Our 10.8 kg ward robot has two 50 mm castors at its tail, and they stall on 13 mm door sills. I need a part under the belly that meets the sill before they do and takes about half the step off them. It must also catch the tail when someone shoves the robot backward.

Measure y rearward from the mast's axis and z up from the floor. The battery tray's underside is at z 20, from y 1 to 115, with M4 threads at x 0, y 10 and y 106. Behind the tray, the chassis underside is at z 22. The castors touch the floor at y 128 going forward and y 84 in reverse. Sills arrive from the front at 0.3 m/s, with 37 N on the tail. A shove puts up to 106 N on the part's rear end. Ramps are 1:12, and floors are wet with disinfectant. We need 150 a year.

The part slides over metal and stone edges on wet floors, so I mill it from acetal, which slides well and doesn't rust.

The nose stands at z 14.5 and clears the sill by 1.5 mm. From y 30 to 72 the sole ramps down to z 6, about 11 degrees, so the tail rides up with a modest push. The flat sole runs on to y 152, past the castors' contact. On the sill it lifts the tail 13 - 6 = 7 mm, and the castors, which are further back, slightly more, so they have less than 6 mm left to climb. I go no lower: reversing off a 1:12 ramp, the heel already drops 68 / 12 = 5.7 mm.

The top steps up 2 mm behind the tray, so that the tail bears directly on the chassis and a shove doesn't bend the tray. The body is 12 mm wide, which leaves 1.75 mm beside each 8.5 mm counterbore. The screw heads sit on 3 mm of acetal, above the sole and out of the sill's way.

The model, in build123d:

```python
"""Tail runner. Screwed under the battery tray; its tail bears on the chassis."""

from build123d import *

X = (1, 0, 0)
Y = (0, 1, 0)
Z = (0, 0, 1)
BELOW = (Align.CENTER, Align.CENTER, Align.MAX)
CUT = Mode.SUBTRACT
SIDES = 1, -1  # the rear and the front screw; the robot's front is -y
CLEAR = {2: 2.4, 3: 3.4, 4: 4.5, 5: 5.5, 8: 8.4}
HEAD_ROOM = {3: 6.5, 4: 8.5}  # counterbores for button heads
STEEL_T = 2
PAN_Z = 22
RUNNER_W, RUNNER_Z, RUNNER_NOSE_Z, RUNNER_SEAT = 12, 6, 14.5, 3  # it lifts the castors half way up a sill, and catches the tail when the robot is pushed back
RUNNER_Y = 1, 30, 72, 152, 157  # its nose, the ramp's two ends, its heel and its tail
BATTERY_Y = 58
TRAY_L = 114
TRAY_SCREWS = (99, 96)


def at(x, y, z, up=Z, along=None):
    """A place whose z points along up."""
    return Plane((x, y, z), x_dir=along or (Y if abs(up[0]) > 0.9 else X), z_dir=up).location


def level(spots, z, up=Z):
    return [at(x, y, z, up) for x, y in spots]


def outline(points):
    """A polygon of (x, y, corner radius)."""
    turn = sum(a[0] * b[1] - a[1] * b[0] for a, b in zip(points, [*points[1:], points[0]]))
    with BuildSketch() as sketch:
        Polygon(*[p[:2] for p in (points if turn > 0 else points[::-1])], align=None)
        for x, y, r in points:
            if r:
                fillet(sketch.vertices().sort_by_distance((x, y, 0))[0], r)
    return sketch.sketch


def drills(places, d, depth=None):
    """What holes take away: blind below each place, or through a wall on both sides of it."""
    with BuildPart() as holes:
        with Locations(*places):
            Cylinder(d / 2, depth, align=BELOW) if depth else Cylinder(d / 2, 12)
    return holes.part


TRAY_Z, RUNNER_SCREWS = PAN_Z - STEEL_T, [(0, BATTERY_Y + s * TRAY_SCREWS[1] / 2) for s in SIDES]


def runner_profile():
    (nose, ramp, sole, heel, tail), step = RUNNER_Y, BATTERY_Y + TRAY_L / 2 + 2
    return Plane.YZ * outline([(nose, TRAY_Z, 0), (nose, RUNNER_NOSE_Z, 4), (ramp, RUNNER_NOSE_Z, 20), (sole, RUNNER_Z, 40), (heel, RUNNER_Z, 4),
                               (tail, RUNNER_NOSE_Z, 4), (tail, PAN_Z, 0), (step + 8, PAN_Z, 0), (step, TRAY_Z, 8)])


seats = level(RUNNER_SCREWS, TRAY_Z - RUNNER_SEAT)
with BuildPart() as runner:
    extrude(runner_profile(), amount=RUNNER_W / 2, both=True)
    add(drills(seats, CLEAR[4]), mode=CUT)
    add(drills(seats, HEAD_ROOM[4], TRAY_Z), mode=CUT)

result = runner.part
```
